The last wheel of an actuator's gear train turns a nut at 3 rpm, with up to 1.6 Nm when the motor stalls, and also passes on up to 1,000 N of thrust. From the top of the nut's 27 mm collar, on which it rests, the nut's seat is 18.9 mm across with two flats 16.9 mm apart and 7.5 mm high, and a needle thrust bearing, 15 x 28 mm, starts at 8 mm. It meshes with two pinions of module 0.8, profile shift +0.3 and 20° pressure angle: the driving one has 14 teeth, 27.2 mm from the nut's axis, and one for an accessory has 12 teeth at 26.4 mm. It runs greased in a closed housing at 0 to 50 °C; 50,000 a year.

The spacing fixes the wheel: 2 × 27.2 / 0.8 - 14 = 54 teeth, and the second pinion gives the same number. Both pinions are shifted by +0.3, so the wheel has -0.3 and the centre distances stay standard. Each tooth is thinned by 0.07 mm for backlash.

The wheel is also a spacer between nut and bearing, so it is 8 mm thick with flat faces. Over the collar the thrust gives 1,000 / (π/4 × (27² - 19²)) = 3.5 MPa. At the 21.6 mm pitch radius the torque puts 1.6 Nm / 21.6 mm = 74 N on a tooth. With a form factor of 0.4 that is 74 / (8 × 0.8 × 0.4) = 29 MPa.

Pressed and sintered steel carries both loads, and its pores hold oil. The part has one level and straight walls, so the teeth and the flatted bore come from the press without cutting. The bore is 0.1 mm larger than the seat, so the wheel drops on by hand.

CAD program (FreeCAD, mm):

```python
"""Output gear."""

from math import acos, cos, pi, radians, sin, sqrt, tan

import FreeCAD as App
import Part
from FreeCAD import Vector

NUT_SEAT_D = 19
NUT_FLATS = 17
OUTPUT_WIDTH = 8
SHIFT, BACKLASH = 0.3, 0.18  # in modules


def teeth(module, count, shift, phase, z0, z1):
    """Spur teeth of 20 degrees; one points along phase. Each flank is an arc through three points of the involute"""
    pitch, pressure = module * count / 2, radians(20)
    base, root, tip = pitch * cos(pressure), pitch + module * (shift - 1.3), pitch + module * (shift + 1)
    foot = max(base, root + 0.2 * module)

    def point(radius, tooth, side, flare=0):
        roll = acos(min(base / radius, 1))
        half = (pi / 2 + 2 * shift * tan(pressure) - BACKLASH / 2) / count + tan(pressure) - pressure - tan(roll) + roll
        angle = radians(phase + 360 * tooth / count) + side * (half + flare / radius)
        return Vector(radius * cos(angle), radius * sin(angle), z0)

    edges = []
    for k in range(count):
        rising = [point(r, k, -1) for r in (foot, (foot + tip) / 2, tip)]
        falling = [point(r, k, 1) for r in (tip, (foot + tip) / 2, foot)]
        root_start, root_end = point(root, k, 1, 0.1 * module), point(root, k + 1, -1, 0.1 * module)
        edges.append(Part.LineSegment(point(root, k, -1, 0.1 * module), rising[0]).toShape())
        edges.append(Part.Arc(*rising).toShape())
        edges.append(Part.LineSegment(rising[-1], falling[0]).toShape())
        edges.append(Part.Arc(*falling).toShape())
        edges.append(Part.LineSegment(falling[-1], root_start).toShape())
        edges.append(Part.LineSegment(root_start, root_end).toShape())
    return Part.Face(Part.Wire(edges)).extrude(Vector(0, 0, z1 - z0))


def nut_seat():
    """A round seat with two flats, along x."""
    r, y = NUT_SEAT_D / 2, NUT_FLATS / 2
    x = sqrt(r**2 - y**2)
    edges = [
        Part.Arc(Vector(x, -y, 0), Vector(r, 0, 0), Vector(x, y, 0)).toShape(),
        Part.LineSegment(Vector(x, y, 0), Vector(-x, y, 0)).toShape(),
        Part.Arc(Vector(-x, y, 0), Vector(-r, 0, 0), Vector(-x, -y, 0)).toShape(),
        Part.LineSegment(Vector(-x, -y, 0), Vector(x, -y, 0)).toShape(),
    ]
    return Part.Face(Part.Wire(edges)).extrude(Vector(0, 0, OUTPUT_WIDTH))


wheel = teeth(0.8, 54, -SHIFT, 127, 0, OUTPUT_WIDTH)
result = wheel.cut(nut_seat())
Part.show(result)
```
